- Closes a small servo's gear chamber and carries the servo in its host. 20,000 a year; rain and mud outside.
- Datum: servo underside, mid-plan; x toward the output.
- Host plate touches at z 18.6, opening 41.3 x 20.5; four 4.2 mounting places on 49.4 x 10.
- Case below: seam z 13.3, outline 40.8 x 20, spigot 1 high and 1.15 in, with a seam ring of 0.5 cord round its foot; motor tower 16.8 across to z 20 at x -10.69.
- Four 1.8 screws from below at ±17.8, ±7.4, ending at z 21.6.
- Output at 10.9, 0: bearing 6 x 10 x 3 from z 24.1, seal ring 6 x 1 above it, horn from z 29.4.
- Pins 1.47 across: A 1.38, 3.2 and B 2.53, -3.3 to z 26.7; C -4.39, 0 to z 26.8. B is loaded most; pitches scatter 0.11.
- Gears reach z 25.5, the motor pinion 26.0.
- A 2 wide lug, 6.35 in radius, z 19.1 to 23.8, must stop at ±95 degrees under 0.84 N·m.

The mounting places, bearing seat, stops and pin seats all come from one moulding in PA6-GF30. The parting line steps up to the underside of the ears, so the end walls below them lean outward, to 40.9 mm in all. That still passes the opening.

The ears are 2.4 mm thick, each with a sloping rib, and their holes open outward through 2.2 mm throats. The roof rises in steps: a platform over the gears, a pad over the motor pinion and rings round the shaft.

Pin B gets a round seat of 1.49 mm. A and C get slots 0.3 mm longer, pointing at B, because three round seats would bind when the pitches differ by 0.11 mm. A's slot runs only toward B, so it eases pins that stand too close together. If they stand 0.11 mm too far apart, the play takes 0.02 mm and the case draws A's tip over by the other 0.09 mm; the lead-in catches it, and the third mesh stays closed.

Two buttresses stop the lug. Each bears on 1.1 x 4.2 mm, about 31 MPa at 0.84 N·m. They widen toward the side wall and are cored there to limit sink. The seal's gland has a chamfer that leads the ring in as the case comes down.

CAD program (build123d, mm):

```python
"""Top case."""

import functools
import math
from build123d import *

LENGTH, WIDTH, CORNER_R = 40.8, 20.0, 1.2
UPPER_SEAM = 13.3
SHOULDER = 26.3
PLATFORM = 27.1
PAD = 28.5
WALL, ROOF, DRAFT, SLIGHT_DRAFT = 1.1, 1.2, 1.0, 0.5
EDGE_R = 0.5
INNER_R = 0.3
LEAD_IN = 0.3
PLATFORM_WIDTH, PAD_FROM, PAD_TO, PAD_SLOPE = 16.8, -17.2, -2.5, 16
RING_D, RING_TOP, COLLAR_D, COLLAR_TOP, SHAFT_HOLE_D = 12.8, 28.2, 9.6, 28.9, 6.2
BOSS_D, BOSS_TOP, BOSS_DISH = 4.0, 27.8, 0.1
LABEL_X = -9.7
LABEL_LENGTH = 10.2
LABEL_WIDTH = 13.4
LABEL_R = 1.0
LABEL_RECESS = 0.2
EAR_SPAN, EAR_WIDTH, EAR_UNDER, EAR_TOP, EAR_R = 54.4, 18.8, 18.6, 21.0, 1.0
MOUNT_PITCH_X, MOUNT_PITCH_Y, MOUNT_D, THROAT, THROAT_R = 49.4, 10.0, 4.2, 2.2, 0.4
RIB_WIDTH, RIB_TIP, RIB_HEIGHT, RIB_SLOPE, RIB_BLEND, EAR_BLEND = 2.2, 26.0, 2.4, 18, 0.3, 0.6
SPIGOT = 1.0
SEAL_DEPTH = 0.4
REBATE_WIDTH = 0.6
SCREW_X = 17.8
SCREW_Y = 7.4
SCREW_PILOT_D = 1.45
SCREW_BOSS_D = 3.6
DECK_TOP = UPPER_SEAM + SPIGOT
MESH_1, MESH_2 = (0.3, 9, 33, 0.45, 0.08), (0.3, 9, 35, 0.45, 0.05)
MESH_3, MESH_4 = (0.3, 10, 34, 0.4, 0.03), (0.4, 9, 36, 0.45, 0.04)
OUTPUT_X, PIN_A_Y, PIN_B_Y = 10.9, 3.2, -3.3
FIRST_WHEEL_WIDTH, SECOND_WHEEL_WIDTH, THIRD_WHEEL_WIDTH, OUTPUT_WIDTH = 1.3, 1.3, 2.3, 4.1
OUTPUT_Z, WHEEL_GAP = 15.0, 0.5
THIRD_WHEEL_Z = OUTPUT_Z + OUTPUT_WIDTH + WHEEL_GAP
SECOND_WHEEL_Z = THIRD_WHEEL_Z + THIRD_WHEEL_WIDTH + WHEEL_GAP
FIRST_WHEEL_Z = SECOND_WHEEL_Z + SECOND_WHEEL_WIDTH + WHEEL_GAP
FIRST_BORE = 2.5
SECOND_BORE = 3.0
THIRD_BORE = 3.5
PINION_OVERHANG, END_PLAY = 0.2, 0.1
PIN_BORE = 1.5
PIN_PLAY = 0.03
LONG_PIN = 15.8
SHORT_PIN = 8
PIN_END_PLAY = 0.15
UPPER_SEAT_PLAY = 0.02
PIN_BOSS_D = 3.6
PIN_FLOOR = 10.9
PIN_SLOT = 0.3  # in the top case pin B has a round seat; those of pins A and C are this much longer, along their line to pin B
PIN_D = PIN_BORE - PIN_PLAY
PIN_UPPER_SEAT_D = PIN_D + UPPER_SEAT_PLAY
UPPER_BEARING = (6, 10, 3)
UPPER_BEARING_Z = 24.1
SHAFT_GROOVE_D = 7.6
SHAFT_GROOVE_DEPTH = 1.15
STOP_ANGLE = 95
LUG_WIDTH = 2.0
STOP_FROM = 5.25
STOP_TIP = 1.4
STOP_ROOT = 3.2
STOP_CORE_D, STOP_CORE_AT = 1.3, 8.25
UPPER_SEAT_TOP = UPPER_BEARING_Z + UPPER_BEARING[2] + END_PLAY
MOTOR_FACE = 18.8
TOWER_D = 16.8
TOWER_PLAY = 0.2
TOWER_TOP = MOTOR_FACE + ROOF
ABOVE, BELOW = (0, 0, 1), (0, 0, -1)


def centres(mesh):
    return mesh[0] * (mesh[1] + mesh[2]) / 2


def next_axis(axis, mesh, y):
    """The axis that lies one centre distance toward the motor end, at that y."""
    return (axis[0] - math.sqrt(centres(mesh) ** 2 - (y - axis[1]) ** 2), y)


OUTPUT = (OUTPUT_X, 0)
PIN_B = next_axis(OUTPUT, MESH_4, PIN_B_Y)
PIN_A = next_axis(PIN_B, MESH_3, PIN_A_Y)
PIN_C = next_axis(PIN_A, MESH_2, 0)
MOTOR = next_axis(PIN_C, MESH_1, 0)
SCREWS = [(sx * SCREW_X, sy * SCREW_Y) for sx in (-1, 1) for sy in (-1, 1)]
FIRST = (MESH_1, MESH_2, FIRST_WHEEL_Z, FIRST_WHEEL_WIDTH, FIRST_BORE, SECOND_WHEEL_Z - PINION_OVERHANG)
SECOND = (MESH_2, MESH_3, SECOND_WHEEL_Z, SECOND_WHEEL_WIDTH, SECOND_BORE, THIRD_WHEEL_Z - PINION_OVERHANG)
THIRD = (MESH_3, MESH_4, THIRD_WHEEL_Z, THIRD_WHEEL_WIDTH, THIRD_BORE, OUTPUT_Z - PINION_OVERHANG)


def lean(height, angle):
    return height * math.tan(math.radians(angle))


def section(points):
    """A half section to revolve about z, from (radius, z) corners."""
    with BuildSketch(Plane.XZ, mode=Mode.PRIVATE) as half:
        Polygon(*points, align=None)
    return half.sketch


def outline(z, inset=0.0):
    """The case's plan at that height, drawn in all round."""
    with BuildSketch(Plane.XY.offset(z), mode=Mode.PRIVATE) as plan:
        RectangleRounded(LENGTH - 2 * inset, WIDTH - 2 * inset, max(CORNER_R - inset, 0.6))
    return plan.sketch


def circles(z, places, d):
    with BuildSketch(Plane.XY.offset(z), mode=Mode.PRIVATE) as rounds:
        with Locations(*places):
            Circle(d / 2)
    return rounds.sketch


def corners(z, radius):
    """The four corners round the case screws, running out past the walls."""
    with BuildSketch(Plane.XY.offset(z), mode=Mode.PRIVATE) as plan:
        with GridLocations(2 * (SCREW_X + 2), 2 * (SCREW_Y + 2), 2, 2):
            RectangleRounded(2 * radius + 4, 2 * radius + 4, radius)
    return plan.sketch


def room(z, inset, post_r):
    """The free plan inside the walls, between the screw posts."""
    with BuildSketch(Plane.XY.offset(z), mode=Mode.PRIVATE) as plan:
        Rectangle(LENGTH - 2 * inset, WIDTH - 2 * inset)
        add(corners(0, post_r), mode=Mode.SUBTRACT)
        fillet([corner for corner in plan.vertices() if max(abs(corner.X) - LENGTH / 2, abs(corner.Y) - WIDTH / 2) > -inset - 0.01], EDGE_R)
    return plan.sketch


def platform_plan(z, start, width):
    """A strip from x = start that ends in a half circle about the output."""
    half = width / 2
    with BuildSketch(Plane.XY.offset(z), mode=Mode.PRIVATE) as plan:
        with BuildLine():
            Polyline((OUTPUT_X, half), (start, half), (start, -half), (OUTPUT_X, -half))
            ThreePointArc((OUTPUT_X, -half), (OUTPUT_X + half, 0), (OUTPUT_X, half))
        make_face()
    return plan.sketch


def drafted(plan, height, angle):
    """A plan extruded up, or down if the height is negative; its sides lean in by the angle, or out if that is negative."""
    way, solids = ABOVE if height > 0 else BELOW, []
    for face in plan.faces():
        with BuildPart(mode=Mode.PRIVATE) as block:
            extrude(face, abs(height), dir=way)
            sides = [side for side in block.faces() if abs(side.normal_at().Z) < 0.5]
            draft(sides, Plane(face.center(), z_dir=way), angle)
        solids.append(block.solid())
    return solids


def lead_in(d, z, way, size=LEAD_IN):
    """The chamfer at the mouth of a bore that runs from z up (1) or down (-1)."""
    with BuildPart(mode=Mode.PRIVATE) as cone:
        revolve(section([(0, z), (d / 2 + size, z), (d / 2 - size, z + 2 * way * size), (0, z + 2 * way * size)]), Axis.Z)
    return cone.part


def top_edges(builder):
    return builder.edges().group_by(Axis.Z)[-1]


def button(d, top, edge_r, dish=0.0):
    """A round step on the platform."""
    with BuildPart(mode=Mode.PRIVATE) as step:
        add(drafted(circles(PLATFORM - 0.2, [(0, 0)], d + 0.1), top - PLATFORM + 0.2, 3))
        fillet(top_edges(step), edge_r)
        if dish:
            rim = d / 2 - edge_r - 0.15
            with BuildSketch(Plane.XZ):
                with BuildLine():
                    TangentArc((0, top - dish), (rim, top), tangent=(1, 0))
                    Polyline((rim, top), (0, top), (0, top - dish))
                make_face()
            revolve(axis=Axis.Z, mode=Mode.SUBTRACT)
    return step.part


def ear_rib():
    """The rounded rib that slopes down the +x ear."""
    root = LENGTH / 2 - WALL
    with BuildPart(mode=Mode.PRIVATE) as rib:
        with BuildSketch(Plane.XY.offset(EAR_TOP - 1), mode=Mode.PRIVATE) as plan:
            SlotCenterPoint((root, 0), (RIB_TIP - RIB_WIDTH / 2, 0), RIB_WIDTH + 0.1)
        add(drafted(plan.sketch, 6, 2))
        split(bisect_by=Plane((LENGTH / 2, 0, EAR_TOP + RIB_HEIGHT), z_dir=(lean(1, RIB_SLOPE), 0, 1)), keep=Keep.BOTTOM)
        fillet(rib.faces().sort_by(Axis.Z)[-1].edges(), 0.8)
        split(bisect_by=Plane.YZ.offset(root))
    return rib.part


def ears():
    """Both ears, as one plate through the case, with the four open holes."""
    with BuildPart(mode=Mode.PRIVATE) as plate:
        with BuildSketch(Plane.XY.offset(EAR_UNDER), mode=Mode.PRIVATE) as plan:
            RectangleRounded(EAR_SPAN, EAR_WIDTH, EAR_R)
        add(drafted(plan.sketch, EAR_TOP - EAR_UNDER, DRAFT))
        fillet(top_edges(plate), 0.35)
        with BuildSketch(Plane.XY.offset(EAR_UNDER), mode=Mode.PRIVATE) as plan:
            with Locations((MOUNT_PITCH_X / 2, MOUNT_PITCH_Y / 2), (MOUNT_PITCH_X / 2, -MOUNT_PITCH_Y / 2)):
                Circle(MOUNT_D / 2)
                Rectangle(MOUNT_D, THROAT, align=(Align.MIN, Align.CENTER))
            fillet(plan.vertices().filter_by_position(Axis.X, MOUNT_PITCH_X / 2, EAR_SPAN / 2 - 0.5), THROAT_R)
        slots = drafted(plan.sketch, EAR_TOP - EAR_UNDER + 0.1, -DRAFT)
        with PolarLocations(0, 2):
            add(slots, mode=Mode.SUBTRACT)
    return plate.part


@functools.cache
def top_skin():
    """The top case's outside, as one solid."""
    with BuildPart(mode=Mode.PRIVATE) as platform:
        add(drafted(platform_plan(SHOULDER, LABEL_X, PLATFORM_WIDTH), PLATFORM - SHOULDER, PAD_SLOPE))
        fillet(top_edges(platform), EDGE_R)
    with BuildPart(mode=Mode.PRIVATE) as pad:
        with BuildSketch(Plane.XY.offset(SHOULDER), mode=Mode.PRIVATE) as plan:
            with Locations(((PAD_FROM + PAD_TO) / 2, 0)):
                RectangleRounded(PAD_TO - PAD_FROM, PLATFORM_WIDTH, 1.4)
        add(drafted(plan.sketch, PAD - SHOULDER, PAD_SLOPE))
        fillet(top_edges(pad), EDGE_R)
        with BuildSketch(Plane.XY.offset(PAD), mode=Mode.PRIVATE) as plan:
            with Locations((LABEL_X, 0)):
                RectangleRounded(LABEL_LENGTH + 0.4, LABEL_WIDTH + 0.3, LABEL_R)
        add(drafted(plan.sketch, -LABEL_RECESS, 10), mode=Mode.SUBTRACT)
    with BuildPart(mode=Mode.PRIVATE) as skin:
        add(drafted(outline(UPPER_SEAM), SHOULDER - UPPER_SEAM, SLIGHT_DRAFT))
        fillet(top_edges(skin), EDGE_R)
        add(ears())
        roots = [edge for edge in skin.edges(Select.NEW) if edge.center().Z > EAR_UNDER + 0.1]
        fillet(roots, EAR_BLEND)
        with BuildSketch(Plane.XZ):  # under the ears the end walls draft the other way
            flare = LENGTH / 2 + lean(EAR_UNDER - UPPER_SEAM, SLIGHT_DRAFT)
            Polygon((-LENGTH / 2, UPPER_SEAM), (LENGTH / 2, UPPER_SEAM), (flare, EAR_UNDER), (-flare, EAR_UNDER), align=None)
        extrude(amount=WIDTH / 2 - CORNER_R - 0.1, both=True)
        add(platform.part)
        add(pad.part)
        with Locations(OUTPUT):
            add(button(RING_D, RING_TOP, EDGE_R))
            add(button(COLLAR_D, COLLAR_TOP, 0.4))
        with Locations(PIN_A, PIN_B):
            add(button(BOSS_D, BOSS_TOP, 0.4, BOSS_DISH))
        with PolarLocations(0, 2):
            add(ear_rib())
        fillet(skin.edges(Select.NEW), RIB_BLEND)
    return skin.part


def bearing_to(a, b):
    return math.degrees(math.atan2(b[1] - a[1], b[0] - a[0]))


def pin_seat(z, place, width):
    """A gear pin's seat in the top case, in plan. The slots ease the mouldings' scatter in pitch. The flanks of A's slot bear the teeth's drive.
    The drive on C is lighter and runs partly along its slot, where the pin's seat in the case below holds it.
    The teeth push pin A away from pin B, so it stands in the far end of its slot, which holds the third mesh together."""
    with BuildSketch(Plane.XY.offset(z), mode=Mode.PRIVATE) as plan:
        if place == PIN_B:
            with Locations(place):
                Circle(width / 2)
        else:
            with Locations(Location(place, bearing_to(place, PIN_B)) * Pos(PIN_SLOT / 2 if place == PIN_A else 0, 0)):
                SlotCenterToCenter(PIN_SLOT, width)
    return plan.sketch


def pin_lead_in(z, place, size=0.2):
    return drafted(pin_seat(z, place, PIN_UPPER_SEAT_D + 2 * size), 2 * size, 45)


def stop_buttress(side):
    """Its face meets the output gear's lug; it stands clear of the upper bearing's way in, and widens toward the side wall, where it is cored."""
    face, wall = LUG_WIDTH / 2, WIDTH / 2 - WALL / 2
    with BuildSketch(Plane.XY.offset(THIRD_WHEEL_Z), mode=Mode.PRIVATE) as plan:
        with Locations(Location(OUTPUT, side * STOP_ANGLE)):
            corners = [(STOP_FROM, face), (wall, face), (wall, face + STOP_ROOT), (STOP_FROM, face + STOP_TIP)]
            Polygon(*[(along, side * across) for along, across in corners][::side], align=None)
    with BuildPart(mode=Mode.PRIVATE) as buttress:
        add(drafted(plan.sketch, PLATFORM - THIRD_WHEEL_Z, -SLIGHT_DRAFT))
        with Locations(Location(OUTPUT, side * STOP_ANGLE)):
            core = circles(THIRD_WHEEL_Z, [(STOP_CORE_AT, side * (face + STOP_TIP))], STOP_CORE_D)
            add(drafted(core, SHOULDER - ROOF - THIRD_WHEEL_Z, SLIGHT_DRAFT), mode=Mode.SUBTRACT)
    return buttress.part


seat_d = UPPER_BEARING[1]
first_top, second_top, third_top = (gear[2] + gear[3] + END_PLAY for gear in (FIRST, SECOND, THIRD))
bosses = ((PIN_C, first_top, MOTOR_FACE + SHORT_PIN), (PIN_A, first_top + 2 * END_PLAY, PIN_FLOOR + LONG_PIN), (PIN_B, second_top + 2 * END_PLAY, PIN_FLOOR + LONG_PIN))
half_bosses = ((PIN_A, second_top, PIN_C), (PIN_B, third_top, PIN_A))
with BuildPart(mode=Mode.PRIVATE) as chamber:  # the gear chamber
    add(drafted(room(DECK_TOP, WALL, SCREW_BOSS_D / 2), SHOULDER - ROOF - DECK_TOP, SLIGHT_DRAFT))
    fillet(top_edges(chamber), INNER_R)
    # the screw bosses give way to the motor tower
    add(drafted(circles(DECK_TOP, [MOTOR], TOWER_D + 2 * TOWER_PLAY), TOWER_TOP + TOWER_PLAY - DECK_TOP, SLIGHT_DRAFT))
    add(drafted(platform_plan(SHOULDER - ROOF, PAD_FROM + ROOF, PLATFORM_WIDTH - 1.5 * ROOF), PLATFORM - SHOULDER, PAD_SLOPE))
    with BuildSketch(Plane.XY.offset(PLATFORM - ROOF), mode=Mode.PRIVATE) as plan:
        with Locations(((PAD_FROM + PAD_TO) / 2, 0)):
            RectangleRounded(PAD_TO - PAD_FROM - 3.2, PLATFORM_WIDTH - 3.2, 1)
    add(drafted(plan.sketch, PAD - LABEL_RECESS - PLATFORM, PAD_SLOPE))
    # bearing housing, stops, and pin bosses with their lead-ins
    add(drafted(circles(UPPER_BEARING_Z, [OUTPUT], seat_d + 2 * ROOF), 3, -DRAFT), mode=Mode.SUBTRACT)
    for side in (-1, 1):
        add(stop_buttress(side), mode=Mode.SUBTRACT)
    for place, under, _ in bosses:
        add(drafted(circles(under, [place], PIN_BOSS_D), PAD - under, -DRAFT), mode=Mode.SUBTRACT)
        add(pin_lead_in(under, place))
    # half bosses reach past the neighbouring wheel and hold the lower gears down; each fills its half of the lead-in above, and has its own
    for place, under, beside in half_bosses:
        with BuildSketch(Plane.XY.offset(under), mode=Mode.PRIVATE) as plan:
            with Locations(Location(place, bearing_to(beside, place))):
                Circle(PIN_BOSS_D / 2 - 0.1)
                Rectangle(PIN_BOSS_D, PIN_BOSS_D, align=(Align.MAX, Align.CENTER), mode=Mode.SUBTRACT)
        add(drafted(plan.sketch, PLATFORM - WALL / 2 - under, -SLIGHT_DRAFT), mode=Mode.SUBTRACT)
        add(pin_lead_in(under, place))
with BuildPart() as case:
    add(top_skin())
    add(chamber.part, mode=Mode.SUBTRACT)
    # seat for the spigot, rebate for the seam ring, pilots for the case screws
    extrude(outline(UPPER_SEAM, WALL), SPIGOT, mode=Mode.SUBTRACT)
    extrude(outline(UPPER_SEAM, WALL - REBATE_WIDTH), SEAL_DEPTH, mode=Mode.SUBTRACT)
    add(drafted(circles(DECK_TOP, SCREWS, SCREW_PILOT_D + 0.1), SHOULDER - ROOF - DECK_TOP, SLIGHT_DRAFT), mode=Mode.SUBTRACT)
    with Locations(*SCREWS):
        add(lead_in(SCREW_PILOT_D + 0.1, DECK_TOP, 1, 0.2), mode=Mode.SUBTRACT)
    # bearing seat, gland and shaft hole; the gland's lead-in opens wider than the shaft ring
    extrude(circles(UPPER_BEARING_Z, [OUTPUT], seat_d), UPPER_SEAT_TOP - UPPER_BEARING_Z, mode=Mode.SUBTRACT)
    extrude(circles(UPPER_SEAT_TOP, [OUTPUT], SHAFT_GROOVE_D), SHAFT_GROOVE_DEPTH, mode=Mode.SUBTRACT)
    extrude(circles(UPPER_SEAT_TOP, [OUTPUT], SHAFT_HOLE_D), COLLAR_TOP - UPPER_SEAT_TOP, mode=Mode.SUBTRACT)
    with Locations(OUTPUT):
        add(lead_in(seat_d, UPPER_BEARING_Z, 1, 0.2), mode=Mode.SUBTRACT)
        add(lead_in(SHAFT_GROOVE_D, UPPER_SEAT_TOP, 1), mode=Mode.SUBTRACT)
    # pin seats
    for place, _, pin_top in bosses:
        extrude(pin_seat(THIRD_WHEEL_Z, place, PIN_UPPER_SEAT_D), pin_top + PIN_END_PLAY - THIRD_WHEEL_Z, mode=Mode.SUBTRACT)

result = case.part
```
